We need 50,000 a year of the middle body of a servo motor, 72.5 mm long between two end shields, measured here from its rear face. It holds a steel stator of 75.10 to 75.14 mm from 19 to 62 mm against 8.37 N m at 100 °C, clocked by a 3 mm pin at 27 mm on top, and centres a 74.97 h6 register 5 mm long at each end; M4 screws on an 84 mm circle, 31.5° off the flats' middles, enter 9 mm in front and 12.5 mm behind, and a 2 mm pin on an 81 mm circle at -23° enters 3.75 mm behind. On the flat top, 40 mm from the axis, a sealed cable cap is centred at 19 mm with M2 screws at 22.6 across by 18 along, over a 12 x 5 mm cable sleeve at 10.5 mm and an M3 earth screw at 17.5 mm, 7.2 mm to the side, and M6 heads on a 90 mm circle must pass the corners.

The section hardly changes along the length, so I saw it from a 6063-T6 extrusion. Its raw bore is 73 mm, and one pass to 75 M7 makes the stator's seat and both registers' seats in line.

The stator is shrunk in with 0.10 to 0.17 mm. Averaged round the wall, that is at most 70,000 x 0.17 / 75 = 159 MPa of hoop stress; thin places bear more, so the tightest fit needs a test. A land of 73.6 mm behind the seat stops the stack.

The wall is 2.5 mm at the flats' middles and 2 mm in the corner flutes, whose floor clears a 10 mm M6 head by 0.5 mm. The lobes beside the flutes hold M4 threads 14 mm deep. The cap's M2 holes are blind, with about 0.5 mm left to the bore, so water cannot follow the screws. The window, pin and earth holes go through.

The model, in CadQuery:

```python
"""Housing. From its rear end. Levels named ..._Z count from the motor's flange face, 12.5 mm ahead of the housing's front end."""

import math
import cadquery as cq

FRAME = 80
FLUTE_WALL = 25.5  # from the axis to each wall of a corner flute
FLUTE_FLOOR_D = 79
FLUTE_R = 4
EDGE_R = 1.2
FRONT_L = 12.5
HOUSING_L = 72.5
REAR_Z = -FRONT_L - HOUSING_L
SCREW_CIRCLE = 84
BODY_SCREW_ANGLE = 31.5
LEAD_IN = 0.5
BORE = 75
DOWEL_CIRCLE = 81
DOWEL_ANGLE = -23
DOWEL_ROOM, DOWEL_DEPTH = 2.5, 5
LAND_D, LAND_L, LAND_RAMP = 73.6, 3.5, 2  # the stator's shoulder; the boring bar ramps out again behind it
SEAM = 0.3
BODY_THREAD_L = 14
CAP_THREAD_L, CAP_THREAD_SPARE = 2.8, 0.6
WINDOW_Z, WINDOW = -74.5, (12, 5)  # for the power cores
STATOR_PIN_D = 3
STATOR_PIN_FIT = 0.02
STATOR_PIN_Z = -58
EARTH_SIDE, EARTH_Z = -7.2, -67.5  # the earth screw stands under the power cap, on a spot that is masked from the paint
STACK_Z = -66
CAP_Z = -66
CAP_SCREWS = (18, 22.6)


def polar(r, angle):
    return r * math.cos(math.radians(angle)), r * math.sin(math.radians(angle))


def lean(depth, angle):
    return depth * math.tan(math.radians(angle))


def turned(points):
    """A half section of (radius, z) points, revolved about z."""
    return cq.Workplane("XZ").polyline(points).close().revolve(360, (0, 0, 0), (0, 1, 0))


def tapped(places, d, pitch, depth, way, spare=None):
    """Blind tapped holes at the given places: the thread, and the core drill deeper by spare, or by two pitches."""
    core, drilled = (d - pitch) / 2, depth + (spare or 2 * pitch)
    steps = [(0, 0), (d / 2, 0), (d / 2, depth), (core, depth), (core, drilled), (0, drilled + lean(core, 20))]
    hole = turned([(r, way * h) for r, h in steps]).val()
    return places.eachpoint(lambda place: hole.moved(place), useLocalCoordinates=True)


def bore_profile():
    """The housing's bore from the front seat to the rear one, as (radius, z) from the flange face."""
    return [(BORE / 2, STACK_Z), (LAND_D / 2, STACK_Z), (LAND_D / 2, STACK_Z - LAND_L), (BORE / 2, STACK_Z - LAND_L - LAND_RAMP)]


def on_top(x, z):
    """A workplane on the housing's top, facing out of it; z is given from the flange face."""
    return cq.Workplane(cq.Plane((x, FRAME / 2, z - REAR_Z), (1, 0, 0), (0, 1, 0)))


def from_axis(edge):
    return math.hypot(edge.Center().x, edge.Center().y)


bore = BORE / 2

# The body: a square with a flute at each corner for the mounting screws
housing = (
    cq.Workplane("XY")
    .rect(FRAME, 2 * FLUTE_WALL)
    .extrude(HOUSING_L)
    .union(cq.Workplane("XY").rect(2 * FLUTE_WALL, FRAME).extrude(HOUSING_L))
    .union(cq.Workplane("XY").circle(FLUTE_FLOOR_D / 2).extrude(HOUSING_L))
)
housing = housing.edges("|Z").filter(lambda e: from_axis(e) > FRAME / 2).fillet(EDGE_R)
housing = housing.edges("|Z").filter(lambda e: from_axis(e) < FRAME / 2).fillet(FLUTE_R)
housing = housing.faces("<Z or >Z").edges().chamfer(SEAM)

housing = housing.cut(
    turned([(0, HOUSING_L), (bore + LEAD_IN, HOUSING_L), (bore, HOUSING_L - LEAD_IN), *[(r, z - REAR_Z) for r, z in bore_profile()],
            (bore, LEAD_IN), (bore + LEAD_IN, 0), (0, 0)])
)

for z, way in ((0, 1), (HOUSING_L, -1)):
    screws = cq.Workplane("XY", origin=(0, 0, z)).polarArray(SCREW_CIRCLE / 2, BODY_SCREW_ANGLE, 360, 4, rotate=False)
    housing = housing.cut(tapped(screws, 4, 0.7, BODY_THREAD_L, way))

housing = housing.cut(
    cq.Workplane("XY").moveTo(*polar(DOWEL_CIRCLE / 2, DOWEL_ANGLE)).circle(DOWEL_ROOM / 2).extrude(DOWEL_DEPTH)
)

# Window, key pin and earth thread go through the wall, inside the cap's gasket
housing = (
    housing
    .cut(on_top(0, WINDOW_Z).slot2D(*WINDOW).extrude(-FRAME / 4))
    .cut(on_top(0, STATOR_PIN_Z).circle((STATOR_PIN_D - STATOR_PIN_FIT) / 2).extrude(-FRAME / 4))
    .cut(on_top(EARTH_SIDE, EARTH_Z).circle(3 / 2).extrude(-FRAME / 4))
)

# The cap's screws lie outside the gasket, so their holes are blind
cap_screws = on_top(0, CAP_Z).rarray(CAP_SCREWS[1], CAP_SCREWS[0], 2, 2)
housing = housing.cut(tapped(cap_screws, 2, 0.4, CAP_THREAD_L, -1, CAP_THREAD_SPARE))

result = housing
```
